A balancing arm rises and falls on two parallel links; this is the beam of the lower one, which also takes the lifting torque. Measured from the rear pivot, it joins a cross-lying bearing boss at 0 and another at 1,300 mm, both 85 mm in diameter and 108 mm long. Two tail plates, 80 mm apart, lie against its sides as far as 205 mm and bring in 2.9 kN m of bending, which falls to nothing at the front pivot. It also sees 20 kN of thrust or, with the arm folded square, 1.5 kN m of twist. The upper link's centreline closes to 136 mm at full tilt. Sixty a year.

Bending, thrust and twist together call for a closed section, and the tail plates want flat sides 80 mm apart. An 80 x 80 x 5 square tube in S355 gives both, and leaves 56 mm to an equal link above.

The weakest section is where the tail plates end. There the bending is 2.9 x 1,095 / 1,300 = 2.4 kN m, or 73 MPa, and the thrust adds 14. The twist makes about 27 MPa of shear.

The tube is sawn, then both ends are coped to the 85 mm bosses. As the boss is larger than the tube is high, each end becomes an open saddle that the boss lies in, and at the front it can be welded along the whole edge. At the rear the tail plates fit round the boss and cover the saddle's side edges, where a bead would hold them off the tube. So only the top and bottom edges are welded there, and the plates, welded to both boss and tube, join the sides. The bosses close the tube, so a 6 mm hole in the underside at mid-length vents it during welding.

The model, in build123d:

```python
"""Lower link."""

from build123d import *

LINK_L = 1300
LINK = 80
LINK_WALL = 5
BOSS_D = 85
HANGING = (Align.CENTER, Align.CENTER, Align.MAX)
CUT = Mode.SUBTRACT


def aim(point, way, x=None):
    """A place at point whose z looks along way."""
    return Location(Plane(origin=point, x_dir=x, z_dir=way))


def box_section(side, wall, radius=None):
    """Square hollow section across X: cold formed to EN 10219, or with the corner radius of EN 10210."""
    radius = radius or 2 * wall
    with BuildSketch(Plane.YZ) as sketch:
        RectangleRounded(side, side, radius)
        RectangleRounded(side - 2 * wall, side - 2 * wall, radius - wall, mode=CUT)
    return sketch.sketch


def holes(places, diameter):
    with Locations(*places):
        Hole(diameter / 2)


def blind(places, diameter, depth):
    with Locations(*places):
        Cylinder(diameter / 2, depth, align=HANGING, mode=CUT)


clips = []

with BuildPart() as piece:
    extrude(box_section(LINK, LINK_WALL), amount=LINK_L)
    holes([aim((x, 0, 0), (0, 1, 0)) for x in (0, LINK_L)], BOSS_D)
    if clips:
        blind([(x, 0, LINK / 2) for x in clips], 5, LINK_WALL)
    blind([(LINK_L / 2, 0, LINK_WALL - LINK / 2)], 6, LINK_WALL)  # vent

result = piece.part
```
